Two disc brushes scrub under a floor robot. This part carries their motors, the links that guide them and the rubber skirt round them.

Datum: the drive axle's middle; x left, y aft, mm.
- Motors on top at (122, −241.5) and (−122, −297.5): pilot 40, four M6 on an 80 circle.
- Link lugs: M6 at x ±206, y −257 and −213.
- Lift posts: M6 at (0, −354) and (0, −234).
- Water nozzles, 10 holes: (82, −310.8) and (−82, −366.8).
- Skirt guides: M6, 20 below the top face, on upright faces at x ±265 (y −167) and at y −440 (x ±115).
- Keep between y −455 and −105, clear of castor and tyres.
- Loads: 14 N m peak per motor; 900 N peak lift if the deck catches.
- Detergent and grit all day. 200 a year.

Grit will strip any coating here, so the metal underneath has to resist detergent by itself: 304 stainless, 3 mm, powder coated for looks. Laser cutting places all the holes in one setting, and a press brake does the rest without tooling, which suits 200 a year.

The skirt guides need upright faces, and the flat sheet needs stiffness, so all six edges are bent down to a rim 37 mm high. One rim wall has a second moment of about 12,700 mm⁴, against 730 for the flat sheet across its full 326 mm. The bends stop short of each corner, which leaves the corners open: no welding, and water runs out.

The plate is 530 mm wide, with its front corners cut off at 45°. Motor torque is mild: 14 N m on four screws at 40 mm is 88 N each. The pilot holes are 40.4 mm, so the motors centre themselves.

CAD program (CadQuery, mm):

```python
"""Deck plate. The origin is on the floor, 100 below the drive axle's middle; the plate's top face is at z = 75."""

import math
import cadquery as cq

SIDES = (1, -1)
T = 3  # sheet of frame and deck, and its inner bend radius
CLEAR = {3: 3.4, 4: 4.5, 5: 5.5, 6: 6.6, 8: 9}  # clearance holes, ISO 273
CLINCH = {3: 4.2, 4: 5.4, 5: 6.4, 6: 8.7}  # holes for self-clinching nuts
DECK_Z, DECK_FLANGE_Z, DECK_HALF, DECK_Y, DECK_CHAMFER = 72, 38, 265, (-440, -114), (180, -355)
GUIDE_Z = 55
BRUSH_X, BRUSH_Y, BRUSH_STAGGER = 122, -269.5, 56  # the left brush runs behind the right one, so that their lanes overlap by 6, and by 1 when worn
BRUSH_PCD = 80
NOZZLE_R = 80
LINK_X = 188
LINK_Y = -235
COLLAR = 6
LIFT_Y = -294
SPRING_SPAN = 120


def polar(radius, degrees):
    return radius * math.cos(math.radians(degrees)), radius * math.sin(math.radians(degrees))


def inset(points, by):
    """The corners of a polygon whose sides are moved inward."""
    normals = [cq.Vector(p[1] - q[1], q[0] - p[0]).normalized() for p, q in zip(points, [*points[1:], points[0]])]
    return [cq.Vector(*p) + (n + m) * (by / (1 + n.dot(m))) for p, n, m in zip(points, [normals[-1], *normals], normals)]


def flange(a, b):
    """A bend and its leg, down from the deck's edge from a to b."""
    along = (b - a).normalized()
    outward = along.cross(cq.Vector(0, 0, 1))
    start = b - along * 6 + cq.Vector(0, 0, DECK_Z)
    x, y = polar(2 * T, 45)
    u, v = polar(T, 45)
    bottom = DECK_FLANGE_Z - DECK_Z
    return (
        cq.Workplane(cq.Plane(origin=start, xDir=outward, normal=along * -1))
        .moveTo(0, T)
        .threePointArc((x, y - T), (2 * T, -T))
        .lineTo(2 * T, bottom)
        .lineTo(T, bottom)
        .lineTo(T, -T)
        .threePointArc((u, v - T), (0, 0))
        .close()
        .extrude((b - a).Length - 12)
        .faces("<Z")
        .edges(cq.selectors.ParallelDirSelector(outward))
        .fillet(2 * T)
    )


DECK_LINE = [(-DECK_HALF, DECK_Y[1]), (-DECK_HALF, DECK_CHAMFER[1]), (-DECK_CHAMFER[0], DECK_Y[0]), (DECK_CHAMFER[0], DECK_Y[0]), (DECK_HALF, DECK_CHAMFER[1]), (DECK_HALF, DECK_Y[1])]
GUIDE_SPOTS = [
    cq.Plane(
        origin=(a[0] + (b[0] - a[0]) * share, a[1] + (b[1] - a[1]) * share, GUIDE_Z),
        xDir=(0, 0, 1),
        normal=(b[1] - a[1], a[0] - b[0], 0),
    )
    for a, b, shares in zip(DECK_LINE, DECK_LINE[1:], ((0.22,), (), (0.18, 0.82), (), (0.78,)))
    for share in shares
]
DECK_LUG_X = LINK_X - 1 - COLLAR - T
DECK_LUG_BOLTS = [(DECK_LUG_X + 28, LINK_Y + s * 22) for s in SIDES]
BRUSH_AT = [(s * BRUSH_X, BRUSH_Y + s * BRUSH_STAGGER / 2) for s in SIDES]
BRUSH_BOLTS = [(x + i, y + j) for x, y in BRUSH_AT for i, j in (polar(BRUSH_PCD / 2, 45 + 90 * k) for k in range(4))]
NOZZLES = [(x - s * NOZZLE_R / 2, y - polar(NOZZLE_R, 60)[1]) for s, (x, y) in zip(SIDES, BRUSH_AT)]
POSTS = [(0, LIFT_Y + s * SPRING_SPAN / 2) for s in SIDES]


def make_deck_plate():
    corners = inset(DECK_LINE, 2 * T)
    deck = (
        cq.Workplane("XY", origin=(0, 0, DECK_Z))
        .polyline([(c.x, c.y) for c in corners])
        .close()
        .extrude(T)
        .faces(">Z")
        .workplane(origin=(0, 0, DECK_Z + T))
        .pushPoints(BRUSH_AT)
        .hole(2 * 20.2)  # the motor's pilot
        .pushPoints(BRUSH_BOLTS + [(s * x, y) for s in SIDES for x, y in DECK_LUG_BOLTS] + POSTS)
        .hole(CLEAR[6])
        .pushPoints(NOZZLES)
        .hole(10)
    )
    for a, b in zip(corners, [*corners[1:], corners[0]]):
        deck = deck.union(flange(a, b))
    for spot in GUIDE_SPOTS:
        deck = deck.cut(cq.Workplane(spot).circle(CLINCH[6] / 2).extrude(10, both=True))
    return deck


result = make_deck_plate()
```
